- First bone of a finger on a cord-driven prosthetic hand, between knuckle and fingertip.
- Datum: knuckle pin; x toward the fingertip, z toward the gripping side. The tip's pin is at x = 22.5. Both pins are 4.4 mm.
- Palm: slot 6 mm wide with an upright back at x = -6.05. Its cheeks have 6 mm radius, and its stop face for the open finger is at x = 1.5, from about z = -6 to -10.
- Fingertip: fork 6 mm wide, 8 mm deep past its pin; cheeks of 6 mm radius; stop heels 4.3 mm behind its pin.
- Travel: 90° at the knuckle, 96° at the tip. The knuckle must bend first.
- Cord, 0.6 mm, 33 N in a pinch, from behind the knuckle to a tie 14 to 16 mm past the tip's pin. It needs 2 mm edge radii.
- Elastic loops on the back, 6.4 mm, reopen both joints.
- Next finger 14 mm away. 160 a year.

The link carries two joints, their stops and the cord, so most of its shape follows from clearances. A 5.4 mm tongue at each end leaves 0.3 mm a side in the slots. The bores are 4.8 mm for free turning. The collar between the tongues is up to 12 mm wide, which leaves 2 mm to the next finger, and its ends are hollowed to 6.5 mm radius so that the 6 mm cheeks swing past.

The tongue's flat gripping face, 6 mm from the pin, meets the slot's upright back at 90°. A shoulder on the back stops the open finger and also forms one band hook; a second hook stands at the nose.

The cord runs in a 2.4 mm groove that dips under the collar. The tunnel's roof is high at the knuckle and low at the tip, so the cord has more lever on the knuckle. Both roof ends have 2 mm radii.

It is printed in PLA, gripping side down, with layers running from pin to pin.

The model, in CadQuery:

```python
"""Finger link."""

import math
import cadquery as cq

KNUCKLE_R = 6  # radius of all cheeks; also the height of the flat gripping face over the pins
LINK_LENGTH = 22.5
PLAY = 0.2  # a side, between printed faces that slide or turn
KEY_PLAY = 0.1  # the cord groove's edges further than this from its middle plane are rounded
LEAD_IN = 0.4
TONGUE = 5.4
SWING_R = KNUCKLE_R + 0.5  # collars clear the cheeks by this radius
FAR = 60  # length of a cut that runs out into the air
PIN_D = 4.4
STOP = 1.5  # the palm's stop face lies this far ahead of the knuckle pin, and the open link rests on it
HOOK, TROUGH, UNDERCUT, THROAT = 3.2, 6, 1.6, 1.4
KNUCKLE_FLOOR, KNUCKLE_CREST, TIP_FLOOR = 7.5, 10.4, 4.5
LINK_HOOK = 9.3
NOSE_HOOK = 0.2
CORD_BEND = 2  # least radius of an edge that a cord slides over
GROOVE, GROOVE_FLOOR, GROOVE_ROUND = 2.4, 3.2, 1
HEEL_GROOVE, HEEL_GROOVE_TOP = 1.8, 5.1
GROOVE_DIP = [(6, GROOVE_FLOOR), (13.6, -1.6), (21.6, GROOVE_FLOOR)]  # the floor of a link's tunnel
ROOF_HEIGHTS = (5.8, 3)  # of the centres of its two rounded ends
TONGUE_R, TONGUE_HEEL, TONGUE_NOSE = 5.7, -2, 3.5
COLLAR_FROM, COLLAR_TO, COLLAR_BELLY = 7.5, 15.8, 4.5
FINGER_COLLAR = dict(face=8.6, rear=12, front=10.8)
COLLAR_DEPTHS = (9.6, 8)
TIP_BACK, TIP_HEEL, FORK_DEPTH = 7.4, 4.3, 8
ROOF_ENDS = list(zip((COLLAR_FROM + CORD_BEND, COLLAR_TO - CORD_BEND), ROOF_HEIGHTS))


def polar(r, degrees, centre=(0, 0)):
    return centre[0] + r * math.cos(math.radians(degrees)), centre[1] + r * math.sin(math.radians(degrees))


def side_plane(y):
    """Sketches on it read (x, z); it faces -y."""
    return cq.Workplane("XZ", origin=(0, y, 0))


def slab(points, width):
    """A side view polygon, as wide as given and centred on the middle plane."""
    return side_plane(width / 2).polyline(points).close().extrude(width)


def bore(d, width):
    """A running bore along y, chamfered at both mouths."""
    r, y = d / 2 + PLAY, width / 2
    return (
        cq.Workplane("XY")
        .polyline([(0, -y), (r + LEAD_IN, -y), (r, -y + LEAD_IN), (r, y - LEAD_IN), (r + LEAD_IN, y), (0, y)])
        .close()
        .revolve(360, (0, 0), (0, 1))
    )


def trough(tip, way, floor):
    """The U-shaped groove round a hook whose free end lies at x = tip and points that way, with the throat under that end."""
    origin = (tip - way * FAR / 2, 0, -floor)
    outside = cq.Workplane("XY", origin=origin).rect(FAR + TROUGH - HOOK, TROUGH).extrude(-FAR / 4).edges("|Z").fillet(TROUGH / 3)
    inside = cq.Workplane("XY", origin=origin).rect(FAR, HOOK).extrude(-FAR / 4).edges("|Z").fillet(HOOK / 4)
    root = tip - way * UNDERCUT
    throat = slab(
        [(root, -floor), (tip + way * PLAY, -floor), (tip + way * PLAY, -floor - THROAT - 0.5), (root, -floor - THROAT + 0.3)],
        HOOK + 2 * PLAY,
    )
    return outside.cut(inside).union(throat)


def hook(x0, x1, foot, crest):
    """A fin, a little too wide, which its trough then trims."""
    return (
        cq.Workplane("XY", origin=(x0, 0, -crest))
        .box(x1 - x0, HOOK + 2 * PLAY, crest - foot, centered=(False, True, False))
        .faces("<Z")
        .edges()
        .chamfer(LEAD_IN + PLAY)
    )


def collar_section(x, face, width, depth):
    """Flat on the gripping side, with broken edges, bellied flanks and a round back."""
    flank = [
        (face / 2 - LEAD_IN, KNUCKLE_R),
        (face / 2, KNUCKLE_R - LEAD_IN),
        (0.15 * face + 0.35 * width, (KNUCKLE_R - COLLAR_BELLY) / 2),
        (width / 2, -COLLAR_BELLY),
    ]
    right, left = ([(way * y, z) for y, z in flank] for way in (1, -1))
    back = [(way * width / 2, (COLLAR_BELLY - 4 * depth) / 3) for way in (1, -1)]
    return (
        cq.Workplane("YZ", origin=(x, 0, 0))
        .moveTo(*right[0])
        .lineTo(*right[1])
        .threePointArc(right[2], right[3])
        .bezier([*back, left[3]], includeCurrent=True)
        .threePointArc(left[2], left[1])
        .lineTo(*left[0])
        .close()
        .val()
    )


def cord_groove():
    """Runs along both tongues and dips under the collar, whose roof is round at both ends."""
    (x0, z0), (x1, z1) = ROOF_ENDS
    groove = (
        slab([(-FAR, GROOVE_FLOOR), *GROOVE_DIP, (FAR, GROOVE_FLOOR), (FAR, FAR), (-FAR, FAR)], GROOVE)
        .edges("|Y")
        .filter(lambda edge: abs(edge.Center().x) < LINK_LENGTH)
        .fillet(GROOVE_FLOOR)
        .edges()
        .filter(lambda edge: edge.Center().z < KNUCKLE_R and abs(edge.Center().y) > KEY_PLAY)
        .fillet(GROOVE_ROUND)
    )
    down = math.degrees(math.atan2(z1 - z0, x1 - x0)) - 90  # square to the roof's slope
    roof = (
        side_plane(GROOVE)
        .moveTo(COLLAR_FROM, 2 * KNUCKLE_R)
        .lineTo(COLLAR_FROM, z0)
        .radiusArc(polar(CORD_BEND, down, (x0, z0)), -CORD_BEND)
        .lineTo(*polar(CORD_BEND, down, (x1, z1)))
        .radiusArc((COLLAR_TO, z1), -CORD_BEND)
        .lineTo(COLLAR_TO, 2 * KNUCKLE_R)
        .close()
        .extrude(2 * GROOVE)
    )
    return groove.cut(roof)


def link(face, rear, front):
    stop, heel = STOP + 0.05, LINK_LENGTH - TIP_HEEL - 0.05
    foot, toe = (stop, -math.sqrt(SWING_R**2 - stop**2)), (heel, -math.sqrt(SWING_R**2 - (LINK_LENGTH - heel) ** 2))
    nose, nose_end = (LINK_LENGTH, 0), LINK_LENGTH + FORK_DEPTH - PLAY

    # collar, hollowed at both ends round the cheeks that swing past it
    collar = cq.Solid.makeLoft(
        [collar_section(stop - 1, face, rear, COLLAR_DEPTHS[0]), collar_section(heel + 1, face, front, COLLAR_DEPTHS[1])]
    )
    outline = (
        side_plane(rear)
        .polyline([(SWING_R, 0), (COLLAR_FROM, KNUCKLE_R), (COLLAR_FROM, FAR), (COLLAR_TO, FAR), (COLLAR_TO, KNUCKLE_R), polar(SWING_R, 180, nose)])
        .radiusArc(toe, -SWING_R)
        .lineTo(heel, -FAR)
        .lineTo(stop, -FAR)
        .lineTo(*foot)
        .radiusArc((SWING_R, 0), -SWING_R)
        .close()
        .extrude(2 * rear)
    )
    part = cq.Workplane(obj=collar).intersect(outline)

    # both tongues
    chin = (LINK_LENGTH + math.sqrt(TONGUE_R**2 - TIP_FLOOR**2), -TIP_FLOOR)
    tongues = (
        side_plane(TONGUE / 2)
        .polyline([polar(TONGUE_R, 160), (TONGUE_HEEL, KNUCKLE_R), (LINK_LENGTH + TONGUE_NOSE, KNUCKLE_R), polar(TONGUE_R, 15, nose)])
        .radiusArc(chin, TONGUE_R)
        .lineTo(COLLAR_TO, -TIP_FLOOR)
        .lineTo(COLLAR_FROM, -KNUCKLE_FLOOR + 0.3)
        .lineTo(stop + 0.3, -KNUCKLE_FLOOR + 0.3)
        .lineTo(stop + 0.3, -TONGUE_R)
        .lineTo(0, -TONGUE_R)
        .radiusArc(polar(TONGUE_R, 160), TONGUE_R)
        .close()
        .extrude(TONGUE)
    )
    part = part.union(tongues)

    # rear hook, which is also the knuckle's stop, and front hook
    part = part.union(hook(stop, LINK_HOOK + PLAY, KNUCKLE_R, KNUCKLE_CREST)).cut(trough(LINK_HOOK, 1, KNUCKLE_FLOOR))
    tip, root = LINK_LENGTH + NOSE_HOOK, LINK_LENGTH + NOSE_HOOK + UNDERCUT
    front_hook = slab(
        [
            (root, 1 - TIP_FLOOR),
            (LINK_LENGTH + TONGUE_R - 0.7, -2),
            (nose_end, -TIP_FLOOR - 0.3),
            (nose_end, -TIP_BACK),
            (tip, -TIP_BACK),
            (tip, -TIP_FLOOR - THROAT - 0.5),
            (root, -TIP_FLOOR - THROAT + 0.3),
        ],
        HOOK,
    )
    part = part.union(front_hook)

    # cord groove, which wraps the rear tongue and runs as a tunnel under the collar
    heel_groove = slab(
        [(-FAR, -2), (-TONGUE_R + 1, -2), (-TONGUE_R + 1.5, 1.8), (TONGUE_HEEL + 0.5, HEEL_GROOVE_TOP), (-FAR, HEEL_GROOVE_TOP)],
        HEEL_GROOVE,
    )
    part = part.cut(cord_groove()).cut(heel_groove)
    for x in (0, LINK_LENGTH):
        part = part.cut(bore(PIN_D, TONGUE).translate((x, 0, 0)))
    return part


result = link(**FINGER_COLLAR)
```
